This shaft is the pivot between a robot's arm and its wrist. Y runs along it from the arm's middle.

The arm's eye holds two taper roller bearings, 70 mm bore and 20 mm wide, with the backs of their cones at Y ±59. Each has a lip seal for 85 mm outside it. The wrist has an ear on each side, from 75 to 121 mm out, bored 85 mm. The ear at +Y has six M6 threads on a 101 mm circle; the cap over it leaves room 122 mm across and 12 deep.

In the other ear slides a sleeve that bears on the near cone. Its 70.02 mm bore ends at Y −109, with a 0.5 mm shim pack on the floor and three M12 screws through it on a 42 mm circle. They set the preload.

An emergency stop puts up to 70 kN on one bearing. 200 a year.

The preload has to be set from one side only, so the shaft is fixed in the +Y ear and everything else is drawn towards it. A flange, 118 × 10 mm, takes the six M6 screws, countersunk to stay under the cap.

Next comes an 84.97 mm journal through ear and seal. Its shoulder carries the first cone. That seat is 70.01 mm, tight. The rest is 69.98 mm, so the second cone and the sleeve can slide as the shims are chosen. The shaft is 239.5 mm long and ends 0.5 mm short of the sleeve's floor, which is the shim's place. Three M12 threads in its end take the sleeve's screws.

At 70 kN, with 49 mm from the bearing's middle to the ear's, the 70 mm section sees 102 MPa, little for this steel. The bearings' bore sets the size, not strength.

I turn it from 42CrMo4 and grind journal and seats.

The part in OpenSCAD (millimetres):

```openscad
// Wrist shaft. Z runs along it towards -Y; z = 0 is the flange's outer face, at Y 131.

$fn = 96;
eps = 0.01;

LEAD = 1;
PITCH = 1.75;      // M12
TAP_DRILL = 10.2;  // M12
CLEARANCE = 6.6;   // M6
SUNK_HEAD = 2.24;  // ISO 10642, times the thread

// A taper roller bearing to ISO 355, 32914
BIG_BORE = 70;
BIG_WIDTH = 20;
BIG_SEAT = 31;

ELBOW_EAR = 161;
ELBOW_BARREL = 110;
WRIST_BARREL = 70;
SHAFT_FLANGE = [118, 10];  // diameter, length
SHAFT_BOLTS = [6, 101, 6];  // thread, circle, count
SLEEVE_END = 22;
SLEEVE_BOLTS = [12, 42, 3, 90];  // thread, circle, count, start
SEAT_FIT = 0.01;
CONE_PLAY = 0.02;
SLIDE_FIT = 0.03;
NIP = 0.5;
WRIST_EAR = 121;

// How far from the middle of an eye the back of its bearing's cone lies.
function cone_back(half) = half - BIG_SEAT + BIG_WIDTH;

ELBOW_CONE = cone_back(ELBOW_BARREL);
WRIST_CONE = cone_back(WRIST_BARREL);
SLEEVE_L = SHAFT_FLANGE[1] + ELBOW_EAR - ELBOW_CONE;
SLEEVE_BORE = SLEEVE_L - SLEEVE_END;
BIG_JOURNAL = 85 - SLIDE_FIT;

// The cone that lies at the shoulder is tight, and the other slides.
TIGHT = BIG_BORE + SEAT_FIT;
SLIDING = BIG_BORE - CONE_PLAY;
SHOULDER = SHAFT_FLANGE[1] + WRIST_EAR - WRIST_CONE;
LENGTH = SHOULDER + 2 * WRIST_CONE + SLEEVE_BORE - NIP;

// Children at the places of a bolt circle.
module ring(pitch_d, count, start = 0)
    for (k = [0 : count - 1])
        rotate(start + 360 * k / count)
            translate([pitch_d / 2, 0, 0])
                children();

// A blind thread from z = 0 downward, with the tap drill's hole three pitches deeper.
module tapped(d, depth) {
    core = TAP_DRILL / 2;
    floor_z = -depth - 3 * PITCH;
    rotate_extrude()
        polygon([
            [0, eps], [d / 2, eps], [d / 2, -depth], [core, -depth],
            [core, floor_z], [0, floor_z - core / tan(70)]
        ]);
}

// A countersunk clearance hole, from z = 0 downward.
module countersunk(d, depth) {
    mouth = SUNK_HEAD * d / 2;
    bore = CLEARANCE / 2;
    rotate_extrude()
        polygon([
            [0, eps], [mouth, eps], [mouth, 0], [bore, bore - mouth],
            [bore, -depth - eps], [0, -depth - eps]
        ]);
}

// The stepped shaft, with a lead-in on every outer corner.
module wrist_shaft() {
    flange_r = SHAFT_FLANGE[0] / 2;
    flange_t = SHAFT_FLANGE[1];
    journal_r = BIG_JOURNAL / 2;
    rotate_extrude($fn = 192)
        polygon([
            [0, 0],
            [flange_r - LEAD, 0],
            [flange_r, LEAD],
            [flange_r, flange_t - LEAD],
            [flange_r - LEAD, flange_t],
            [journal_r, flange_t],
            [journal_r, SHOULDER - LEAD],
            [journal_r - LEAD, SHOULDER],
            [TIGHT / 2, SHOULDER],
            [TIGHT / 2, SHOULDER + BIG_WIDTH],
            [SLIDING / 2, SHOULDER + BIG_WIDTH],
            [SLIDING / 2, LENGTH - LEAD],
            [SLIDING / 2 - LEAD, LENGTH],
            [0, LENGTH]
        ]);
}

difference() {
    wrist_shaft();
    translate([0, 0, LENGTH])
        ring(SLEEVE_BOLTS[1], SLEEVE_BOLTS[2], SLEEVE_BOLTS[3])
            tapped(SLEEVE_BOLTS[0], 26);
    rotate([180, 0, 0])
        ring(SHAFT_BOLTS[1], SHAFT_BOLTS[2])
            countersunk(SHAFT_BOLTS[0], SHAFT_FLANGE[1]);
}
```
